The posts of a knock-down garment rack come in two lengths that the owner screws together by hand, and this piece closes the top of the lower tube, which is 25 mm outside with a seat 23 mm in diameter and 21 mm deep. From the meeting plane, the upper section's stud reaches down with a spigot 14.85 mm across and 6 mm long, then an M10 thread that ends at 20 mm; a shelf sleeve may also sit across the plane, with a bead of 1 mm radius that reaches 0.28 mm inside the 25 mm surface. Expect 275 N of compression and, by estimate, 7 N·m of bending, in dry rooms; yearly need 120,000.

The joint must stand square whatever the saw did to the tubes, so this plug carries its own headed face: a 2 mm flange, 25 mm across, that also stops the press. It is cold-headed from C10C, knurled, tapped and zinc-plated.

A 15 mm socket centres the spigot with 0.15 mm of play. It is 6.5 mm deep, 0.5 mm more than the spigot, so the flanges meet first. A countersink then leads the stud into the thread, which ends 18 mm from the face and leaves about 10 mm of full engagement. The 22 mm plug is open behind, so the stud can't bottom.

If the joint rocks on its flange's edge, the stud pulls 7,000 / 11.7 = 600 N, or about 10 MPa. The 20 mm knurled shank, 0.06 mm tight in its seat, passes that pull to the tube.

The flange's 0.8 mm chamfer makes half of the groove for the sleeve's bead.

The part in OpenSCAD (millimetres):

```openscad
// Joint nut, drawn upside down: the meeting plane is z = 0, and +z runs down into the lower tube.

$fn = 96;
eps = 0.01;

TUBE_D = 25;
SEAT_D = 23;
PLUG_D = SEAT_D + 0.06;
PLUG_LEAD = 1;
PLUG_R = 0.2;
PLUG_CUP_D = 18;
POST_THREAD = 10;
POST_SINK = 12.5;
JOINT_L = 20;
JOINT_FLANGE = 2;
JOINT_EDGE = 0.8;
NUT_WEB = 18;
SOCKET_D = 15;  // in the joint nut
SOCKET_L = 6.5;

// Its face at z = 0; behind the flange a knurled shank, cupped down to the web.
// The knurl is drawn as a plain cylinder, at its size once pressed in.
module make_plug(length, flange, edge, web) {
    top = flange + length;
    cup = top - web;
    steps = $fn / 4;

    difference() {
        rotate_extrude()
            polygon(concat(
                [
                    [0, 0],
                    [TUBE_D / 2 - edge, 0],
                    [TUBE_D / 2, edge],
                    [TUBE_D / 2, flange]
                ],
                [
                    for (i = [0 : steps])
                        let (a = 270 - 90 * i / steps)
                        [
                            PLUG_D / 2 + PLUG_R + PLUG_R * cos(a),
                            flange + PLUG_R + PLUG_R * sin(a)
                        ]
                ],
                [
                    [PLUG_D / 2, top - PLUG_LEAD],
                    [PLUG_D / 2 - PLUG_LEAD, top],
                    [0, top]
                ]
            ));
        translate([0, 0, web])
            cylinder(h = cup + eps, r1 = PLUG_CUP_D / 2 - 1, r2 = PLUG_CUP_D / 2 + eps / cup);
    }
}

module socket() {
    translate([0, 0, -eps])
        cylinder(h = SOCKET_L + eps, d = SOCKET_D);
}

// A 90 degree countersink at z = 0, and the hole on up from it.
module csk_hole(d, sink, depth) {
    rotate_extrude()
        polygon([
            [0, -eps],
            [sink / 2 + eps, -eps],
            [d / 2, (sink - d) / 2],
            [d / 2, depth + eps],
            [0, depth + eps]
        ]);
}

difference() {
    make_plug(JOINT_L, JOINT_FLANGE, JOINT_EDGE, NUT_WEB);
    socket();
    translate([0, 0, SOCKET_L])
        csk_hole(POST_THREAD, POST_SINK, NUT_WEB - SOCKET_L);
}
```
